Each of a folding table's two legs has one upright, between a head tube under the top and a foot on the floor. Datum: the head tube's underside.

- Head tube and foot are 30 mm square steel tubes that run front to back, 636 mm apart. The upright joins them rigidly.
- The floor is 676 mm below datum.
- An 8 mm brace rod, up to 8.2 mm with paint, passes through from front to back, 150 mm below datum, and turns there when the leg is folded.
- Loads: 400 N down, acting at worst 220 mm in front of the upright's axis, and 100 N sideways at the floor, along the table's length. The brace holds the upper part against the sideways push.
- Visible; white finish.
- 40,000 a year; the whole table should be light.

A load on the table's front edge governs: 400 N x 220 mm = 88 N m. A square tube of 30 x 30 x 1.2 mm in S235 has a section modulus of about 1,200 mm³, and 940 mm³ across the brace's hole, which gives 94 MPa. The sideways push adds 100 N x 526 mm = 53 N m, or 44 MPa. The sum is 138 MPa, against a yield of 235. At about 1.1 kg a metre it is light, and it matches the tubes it is welded to, face to face.

The brace's hole goes through the front and rear walls, on their centre lines. It is 8.5 mm wide: with paint on both rod and hole, a little play is left for turning.

The tube is sawn square to 636 mm and MIG welded to head tube and foot. The hole is drilled after welding, and then the whole leg is powder coated.

CAD program (FreeCAD, mm):

```python
"""Post."""

import FreeCAD as App
import Part
from FreeCAD import Vector

HEIGHT = 724
BOARD = 18
UNDER = HEIGHT - BOARD
TUBE, WALL, TUBE_R = 30, 1.2, 2.4  # square tube EN 10305-5
ROD_HOLE = 8.5
GLIDE_H = 10
POST_L = UNDER - GLIDE_H - 2 * TUBE
BRACE_DEPTH = 180


def rounded_bar(side, radius, length):
    bar = Part.makeBox(side, side, length, Vector(-side / 2, -side / 2, -length))
    upright = [e for e in bar.Edges if e.BoundBox.ZLength > length / 2]
    return bar.makeFillet(radius, upright)


def square_tube(length):
    bore = rounded_bar(TUBE - 2 * WALL, TUBE_R - WALL, length)
    return rounded_bar(TUBE, TUBE_R, length).cut(bore)


rod_hole = Part.makeCylinder(
    ROD_HOLE / 2, 2 * TUBE, Vector(0, -TUBE, TUBE - BRACE_DEPTH), Vector(0, 1, 0)
)
post = square_tube(POST_L).cut(rod_hole)

result = post
Part.show(result)
```
